We need the cross wall that an underwater vehicle is lifted by, 4 a year. Measure from the hull's axis, y sideways and z up.

The surrounding skin is a circle of radius 432 with flats at z = ±387, and your edge shows in it. On one face two 50 x 100 box beams are welded at y = ±165, z = −387 to −287, and four bars, 30 wide and 20 high, at y = ±350, z = 125 and −124.5. On the other face an end frame joins by four M12 screws at (±160, ±50) and two 10 mm dowels at (±160, 0). Its opening, 220 x 168 about the axis, passes the cables. At the after one of a vehicle's two walls, two more cables, 6 thick, cross over the frame near the centreline, at z = 120.

A clevis hook, 21 wide inside and open to 45 above its 20 mm bolt, pulls straight up on the centreline with 12,500 N. Its bolt sits at z = 368. The part lives in sea water, and its weight has to be floated.

The hook settles the thickness: 20 mm plate in a 21 mm clevis leaves 0.5 a side. I laser-cut it from titanium grade 2, which stands sea water and weighs little in it.

The bolt bears with 12,500 / (20 × 20) = 31 MPa. The lug rises to z = 412, which leaves 34 over the 20.5 hole: 9 MPa in tear-out. Its flat top, close under the clevis, keeps the hook upright.

Windows take out weight where nothing is welded or screwed, and the middle one passes the cables. The narrowest rim, between an upper window's corner and the skin, is 48. Half the pull on half of the 196 from the middle web gives 6,250 × 98 = 613 N m, or 80 MPa, ignoring the bridge below; yield is 275 MPa.

The dowel holes are reamed to 10.1 after welding, in the jig of the end frame. The cut edges are broken by 0.5, as the outer one lies in the skin.

CAD program (FreeCAD, mm):

```python
"""Bulkhead."""

import math

import FreeCAD as App
import Part
from FreeCAD import Vector

HULL_R, DECK_Z = 432, 387
RAIL_Z = 94
HOOK_PIN_Z, HOOK_LUG_TOP, HOOK_LUG_W = 368, 412, 56  # the vehicle is lifted by a spreader bar, on plumb slings
HOOK_EYE = 20.5
PLATE = 20
EDGE_BREAK = 0.5  # on the plates whose edges lie in the skin
FLANGE_WINDOW, FLANGE_BOLT, FLANGE_DOWEL_Y = (220, 2 * RAIL_Z - PLATE), (160, 50), 160
CLEAR = {3: 3.4, 4: 4.5, 5: 5.5, 6: 6.6, 8: 9, 10: 11, 12: 13.5}
X = Vector(1, 0, 0)
BOTH = (1, -1)


def plain(at, along, d, depth):
    return Part.makeCylinder(d / 2, depth, at, along)


def reamed(at, along, d, depth):
    """A hole with its mouth countersunk 1 mm over its diameter."""
    sink = 0.5
    mouth = Part.makeCone(d / 2 + sink, d / 2, sink, at, along)
    return mouth.fuse(plain(at + along * sink, along, d, depth - sink))


FLANGE_BOLTS = [(s * FLANGE_BOLT[0], t * FLANGE_BOLT[1]) for s in BOTH for t in BOTH]
BULKHEAD_HOLES = [
    *[reamed(Vector(PLATE / 2, s * FLANGE_DOWEL_Y, 0), -X, 10.1, PLATE) for s in BOTH],
    *[plain(Vector(PLATE / 2, y, z), -X, CLEAR[12], PLATE) for y, z in FLANGE_BOLTS],
    plain(Vector(PLATE / 2, 0, HOOK_PIN_Z), -X, HOOK_EYE, PLATE),
]


def rounded_block(y, z, width, height, radius):
    """A block as thick as the plate, centred on (y, z), with rounded corners."""
    block = Part.makeBox(PLATE, width, height, Vector(-PLATE / 2, y - width / 2, z - height / 2))
    return block.makeFillet(radius, [e for e in block.Edges if e.BoundBox.XLength > PLATE / 2])


def hull_plate():
    """The hull's circle, cut flat at the deck and at the keel."""
    x = -PLATE / 2
    y = math.sqrt(HULL_R**2 - DECK_Z**2)
    outline = Part.Wire([
        Part.Arc(Vector(x, y, -DECK_Z), Vector(x, HULL_R, 0), Vector(x, y, DECK_Z)).toShape(),
        Part.LineSegment(Vector(x, y, DECK_Z), Vector(x, -y, DECK_Z)).toShape(),
        Part.Arc(Vector(x, -y, DECK_Z), Vector(x, -HULL_R, 0), Vector(x, -y, -DECK_Z)).toShape(),
        Part.LineSegment(Vector(x, -y, -DECK_Z), Vector(x, y, -DECK_Z)).toShape(),
    ])
    return Part.Face(outline).extrude(X * PLATE)


def make_bulkhead():
    lug = rounded_block(0, HOOK_LUG_TOP - HOOK_LUG_W / 2, HOOK_LUG_W, HOOK_LUG_W, 5)  # its flat top keeps the hook upright
    bulkhead = hull_plate().fuse(lug).removeSplitter()

    windows = [rounded_block(0, 25, FLANGE_WINDOW[0], FLANGE_WINDOW[1] + 50, 15)]  # the cables' way
    for s in BOTH:  # lightening windows
        windows.append(rounded_block(s * 300, 0, 150, 170, 30))
        windows.append(rounded_block(s * 160, 235, 210, 130, 40))
    windows.append(rounded_block(0, -200, 480, 110, 40))
    bulkhead = bulkhead.cut(windows).removeSplitter()

    rims = [e for e in bulkhead.Edges if abs(abs(e.CenterOfMass.x) - PLATE / 2) < 0.001]
    bulkhead = bulkhead.makeChamfer(EDGE_BREAK, rims)
    return bulkhead.cut(BULKHEAD_HOLES)


result = make_bulkhead()
Part.show(result)
```
